Where a lock rod leaves the end of a cabinet door, it passes through a slot in the door's folded end wall. That wall is only 1 mm steel, and this part reinforces it from inside. The rod is 13 x 4 mm and slides; the wall's slot is 13.8 x 4.6. From the slot's centre it is 7 mm to the wall's free edge and 20 mm the other way to the door's skin, where the fold has a 1 mm inside radius. The nearest side wall is 23 mm away, and a 10 mm lip folded in from its free edge ends 14 mm from the slot's centre. If someone pulls on the locked door, the rod presses with 600 N on the slot's long side nearest the free edge. The part is fixed before painting. 8,000 a year are wanted.

Only 4.7 mm of wall lies between the slot and the free edge. Treated as a beam across the 13.8 mm slot, that strip of 1 mm sheet would see about 280 MPa under 600 N, too much for soft steel. A 3 mm plate of S235 with the same strip width takes the whole load at about 94 MPa, even without help from the wall.

The plate is 26 x 25.5 mm. One edge is flush with the wall's free edge, to put metal where the rod presses. The opposite edge stops 1.5 mm short of the skin and so clears the fold's radius. The slot repeats the wall's 13.8 x 4.6, so the rod runs through both with the same play.

It is a flat piece in modest numbers, so it is laser cut rather than given a press tool, then tumbled, welded in place and powder coated with the door.

The part in CadQuery (millimetres):

```python
"""Rod plate."""

import cadquery as cq

PLATE = 3
SETBACK = 2.5  # the plate ends this far short of the door's outer face, clear of the fold
LEAF_D = 28
ROD_W = 13
ROD_T = 4
ROD_DEPTH = 19
ROD_Y = ROD_DEPTH + ROD_T / 2
ROD_SLOT = (ROD_W + 0.8, ROD_T + 0.6)

plate_d = LEAF_D - SETBACK

result = (
    cq.Workplane("XY", origin=(0, LEAF_D - ROD_Y - plate_d / 2, 0))
    .box(2 * ROD_W, plate_d, PLATE)
    .edges("|Z")
    .fillet(2)
    .cut(cq.Workplane("XY").box(*ROD_SLOT, 2 * PLATE))
)
```
